A telescopic shaft ends its stroke against a polyurethane tube, 29.8 outside and 24.2 inside. The tube lies in a chamber of 30 bore, whose floor is a shoulder that narrows to 25.2. Through all of this passes a 20 mm shaft. On its end sits an acetal bush, 24.8 outside with edges chamfered 0.5, which arrives through the 25.2 bore.

Wanted is the piece between bush and tube:
- it passes the blow from the bush to the whole end of the tube, an estimated 4.8 kN in the worst fall;
- it rests on the shoulder until then, and moves up the chamber with the bush;
- it never touches the sliding shaft;
- it goes in from the chamber's open end.

One per robot, 200 a year.

The bush is 24.8 across and the buffer's hole 24.2, so without a piece between them the bush would push into the buffer instead of compressing it. A flat ring solves this: 29.6 outside, to cover the buffer and slide in the 30 chamber, and 20.6 inside, 0.3 clear of the shaft all round.

The small bore also gives the bush a place to land. The contact runs from 20.6 to 23.8, about 112 mm², so 4.8 kN presses 43 MPa, against some 65 at which acetal yields. A bore of 22 would make it 74.

At 3 mm thick the ring shears at 4,800 / (π × 24 × 3) = 21 MPa, little for stainless 303. Bending asks far more. The bush presses on a circle about 22.2 across and the buffer on one of 27, a lever of 2.4, which dishes the ring with 4,800 × 2.4 / 2π = 1,830 N mm in its section of 4.5 × 3. That is 1,830 × 6 / (4.5 × 3²) = 270 MPa at the faces, and 303 may yield from 190. The whole section gives way only if the steel yields below 1,830 × 4 / (4.5 × 3²) = 181 MPa, so the ring holds the worst fall, with little to spare. It may stay slightly dished, and is then changed. It is turned, drilled and parted off the bar, then tumbled. Its outer edges are chamfered 0.5.

The model, in CadQuery:

```python
"""Buffer ring. Spreads the slide bush's blow over the end buffer."""

import cadquery as cq

LEAD_IN = 0.5
D = 29.6
BORE = 20.6
T = 3

result = (
    cq.Workplane("XY")
    .circle(D / 2)
    .extrude(T)
    .edges("%CIRCLE")
    .chamfer(LEAD_IN)
    .faces(">Z")
    .workplane()
    .hole(BORE)
)
```
